An emergency stop sits in a 110 × 70 × 50 mm box under the tail of a belt conveyor and faces its front; design the part that holds the box on the tail stand. From the middle of the box's upright back, whose 110 mm side runs along the conveyor, there are M4 threads at 96 × 56 mm, and the stand's top bar, 40 mm wide, 25 mm high and running square to that back, has its near side 71 mm toward the drive end and its underside 13 mm up. The conveyor's bed begins 38 mm up. Pressing the button takes 40 N at the box's middle, and a hurried blow may be ten times that; the place is dry and dusty, and 100 are made a year.

The box hangs beside the bar, so a flat plate can reach it without a bend. I cut it by laser from 5 mm S235, weld it to the bar and paint it.

Behind the box the plate follows the box's outline, 70 mm high, so no edge stands out; its top stays 3 mm below the bed. Four 4.5 mm holes take the box's screws from behind.

Toward the bar it is notched. It meets 22 mm of the bar's side, and a 40 mm tongue runs under the bar, which gives two seams at right angles.

A blow of 400 N acts 71 mm from the bar: 28.4 N m. Even if the 48 mm high root of the tongue took all of it, the stress would be 28,400 / 200 = about 140 MPa, below the 235 MPa yield. The outer corners are rounded by 5 mm.

The part in FreeCAD (millimetres):

```python
"""Stop bracket. Its notch is welded to the side and the underside of the tail stand's top bar.

The origin is the middle of the box's back; x points to the conveyor's tail, y up and z to its front.
"""

import FreeCAD as App
import Part
from FreeCAD import Vector

SIDES = (-1, 1)
CLEAR = {4: 4.5, 5: 5.5, 6: 6.6, 8: 9}
EAR_R = 5
STAND_X = (254, 4334)
TOP_BAR_W = 40
TOP_BAR_H = 25
BED_W = 140
BED_Z = 1001
WEB = BED_W / 2
STOP_BRACKET_T = 5
STOP_BOX_AT = (4425, WEB - STOP_BRACKET_T, 963)
STOP_BOX_SIZE = (110, 70, 50)
STOP_BOX_SCREWS = (96, 56)


def grid(dx, dy):
    return [Vector(i * dx / 2, j * dy / 2, 0) for i in SIDES for j in SIDES]


x, _, z = STOP_BOX_AT
end, top, bar_z = STOP_BOX_SIZE[0] / 2, STOP_BOX_SIZE[1] / 2, BED_Z - TOP_BAR_H - z
far, near = [STAND_X[1] + k * TOP_BAR_W / 2 - x for k in SIDES]
points = [(far, bar_z), (far, 0), (near, -top), (end, -top), (end, top), (near, top), (near, bar_z)]
flat = Part.Face(Part.makePolygon([Vector(px, py, 0) for px, py in points + points[:1]]))
bracket = flat.extrude(Vector(0, 0, -STOP_BRACKET_T))

# the edges through the plate's thickness, at the lower corners and the free end
corners = [
    e for e in bracket.Edges
    if e.BoundBox.ZLength > STOP_BRACKET_T / 2 and (e.CenterOfMass.y < 1 or e.CenterOfMass.x > end - 1)
]
bracket = bracket.makeFillet(EAR_R, corners)

holes = [
    Part.makeCylinder(CLEAR[4] / 2, STOP_BRACKET_T, p, Vector(0, 0, -1))
    for p in grid(*STOP_BOX_SCREWS)
]
bracket = bracket.cut(holes)

result = bracket
Part.show(result)
```
